This removable cover closes the lower tail of an indoor robot vehicle, 200 a year, and takes trolley knocks and a charging dock's light push. Seen from behind, from the centre line and the floor, it fills the space between corner posts ending 242 mm to each side, from 25 mm up to a shelf at 273 mm with M4 threads at ±130 mm, 10 mm behind the outer face; a 62 mm scanner head rises through the shelf 232 mm to the left, 43 mm behind that face, and two lower brackets, 30 mm wide, are spot welded inside the cover at ±160 mm, from 84 to 116 mm up. At 200 mm height two 40 × 50 mm charging contacts, 60 mm between centres, must stand free, on a carrier with M4 threads at ±67 mm, 30 mm above and below; a hand must reach a battery plug 120 mm right and 168 mm up, behind a separate 130 mm square lid centred 145 mm right and 195 mm up, with M4 screws 57.5 mm above and below its centre.

The cover must lift off, stay flat and leave two ways through. I take 1.5 mm DC01, laser cut, bent, spot welded to its brackets and only then powder coated: a new cut-out then costs no tooling.

It is 482 mm wide, which leaves 1 mm to each post. The top folds into a 15 mm lip that lies on the shelf and takes the two screws. The bottom folds into an 11 mm hem, which stiffens the edge and hides it from shins. The scanner head comes within 12 mm of the face, so the lip is notched there.

The contacts get a 116 × 66 mm window, 8 mm clear all round, with four screw holes for their carrier. The hand opening is 110 × 100 mm with 10 mm corners, and the lid laps it by 10 mm or more. Above and below it are 5.4 mm holes for clinch nuts, since 1.5 mm sheet is too thin for an M4 thread. Between the two openings 32 mm of sheet remains.

The part in OpenSCAD (millimetres):

```openscad
// Rear panel. x runs inward from its outer face, y up from the floor, and z from the centre line to the right, seen from behind.

$fn = 96;
eps = 0.01;

function corners(x, y) = [for (i = [-1, 1], j = [-1, 1]) [i * x, j * y]];

CLEAR_4 = 4.5;  // ISO 273 medium
WIDTH = 550;
POST_W = 33;
SKIRT_Z = 25;
SILL_Z = 273;
PANEL_T = 1.5;
SEAM = 1;
CLINCH_HOLE = 5.4;
PANEL_LIP = 15;
PANEL_HEM = 11;
PANEL_SCREW_IN = 10;
END_SCREWS = [-130, 130];
DOOR_AT = [195, 145];
DOOR_WAY = [110, 100];
DOOR_SCREWS = [[0, -57.5], [0, 57.5]];
SCANNER_AT = [232, 382];
SCANNER_HEAD = 62;
CHARGE_Z = 200;
CONTACT = [40, 50, 6];
CONTACT_X = 30;
CHARGE_SCREWS = corners(67, 30);

BEND = 2 * PANEL_T;  // outer radius of the folds
END_W = WIDTH - 2 * (POST_W + SEAM);

module rounded_rect(size, r) {
    offset(r) square([size[0] - 2 * r, size[1] - 2 * r], center = true);
}

module holes(places, d) {
    for (p = places) translate(p) circle(d = d);
}

// The area within the folds, open towards +x
module outline(inset, x_end) {
    bottom = SKIRT_Z + inset;
    top = SILL_Z + PANEL_T - inset;
    hull() {
        for (y = [SKIRT_Z + BEND, SILL_Z + PANEL_T - BEND])
            translate([BEND, y]) circle(BEND - inset);
        translate([BEND, bottom]) square([x_end - BEND, top - bottom]);
    }
}

module panel_fold() {
    difference() {
        outline(0, PANEL_LIP);
        outline(PANEL_T, PANEL_LIP + 1);
        // the hem is shorter than the lip
        translate([PANEL_HEM, SKIRT_Z - 1])
            square([PANEL_LIP - PANEL_HEM + 1, PANEL_T + 2]);
    }
}

// A hole in the lip, square to y
module lip_hole(x, z, d) {
    translate([x, SILL_Z - eps, z])
        rotate([-90, 0, 0])
            cylinder(d = d, h = PANEL_T + 2 * eps);
}

// Cuts a profile through the panel's outer face
module cut_skin(y, z = 0) {
    translate([0, y, z])
        rotate([0, -90, 0])
            translate([0, 0, -PANEL_T - eps])
                linear_extrude(PANEL_T + 2 * eps) children();
}

module lower_panel(width, screws, scanner) {
    difference() {
        linear_extrude(width, center = true) panel_fold();
        // the lip gives way to the scanner's head
        lip_hole(WIDTH / 2 - SCANNER_AT[0], scanner, SCANNER_HEAD + 1);
        for (z = screws) lip_hole(PANEL_SCREW_IN, z, CLEAR_4);
    }
}

difference() {
    lower_panel(END_W, END_SCREWS, -SCANNER_AT[0]);

    // window round the charging contacts
    cut_skin(CHARGE_Z) {
        rounded_rect([2 * CONTACT_X + CONTACT[0] + 16, CONTACT[1] + 16], 6);
        holes(CHARGE_SCREWS, CLEAR_4);
    }

    cut_skin(DOOR_AT[0], DOOR_AT[1]) {
        rounded_rect(DOOR_WAY, 10);
        holes(DOOR_SCREWS, CLINCH_HOLE);
    }
}
```
